A loose mirror stands in the open lid of a dressing case. Its lower edge rests on the lid's back wall, and something on that wall has to stop the edge from sliding out. The mirror's other edge has a catch.

Depths count from the inside of the lid's top. The mirror's face lies at 23.5 mm, and the lid's rim at 55.5 mm. Between the linings of the lid's ends there are 412 mm. Velvet 1 mm thick will cover both the wall and this piece. The user tips the mirror forward by 15 degrees and lifts it out over the piece, so it must not snag. With the lid shut, bottle caps come within 11 mm of the bare wall.

The mirror weighs 1.2 kg. Shut, half of that hangs here, 6 N; allow 20 N for knocks. One per case, 40 a year.

A plain wooden bar along the whole wall holds the mirror's edge wherever it stands, and needs no metal that could mark the frame. It is mahogany, sawn and routed, 412 mm long, and fills the space between the end linings.

It stands 5 mm high. Under its velvet that makes 6 mm from the bare wall, which leaves 5 mm to the bottle caps. The wall is covered too, so the mirror's edge still sits 5 mm deep behind it.

The bar begins 25.1 mm from the lid's top. With its velvet, that leaves 0.6 mm of play in front of the mirror.

Both upper edges are rounded to 2 mm. The velvet folds over them without a sharp crease, and the frame rolls over the edge when it is tipped. The bar is 14 mm wide, so it is glued over 412 x 14 mm, about 58 cm², and 20 N hardly loads the joint.

The model, in FreeCAD:

```python
"""Mirror lip."""

import FreeCAD as App
import Part
from FreeCAD import Vector

HALF_W = 220
WALL = 13
IN_X = HALF_W - WALL
PLY = 9
CLOTH = 1
FRAME_T = 3
LEDGE_H = 10.5
FRAME_Z = LEDGE_H + CLOTH + PLY + FRAME_T
LIP_W, LIP_H, LIP_R, LIP_Z = 14, 5, 2, FRAME_Z + 0.6 + CLOTH

lip = Part.makeBox(2 * (IN_X - CLOTH), LIP_W, LIP_H, Vector(-(IN_X - CLOTH), LIP_Z, 0))
top_long_edges = [
    e for e in lip.Edges
    if e.BoundBox.ZMin > LIP_H - 0.01 and e.BoundBox.YLength < 0.01
]
lip = lip.makeFillet(LIP_R, top_long_edges)

result = lip
Part.show(result)
```
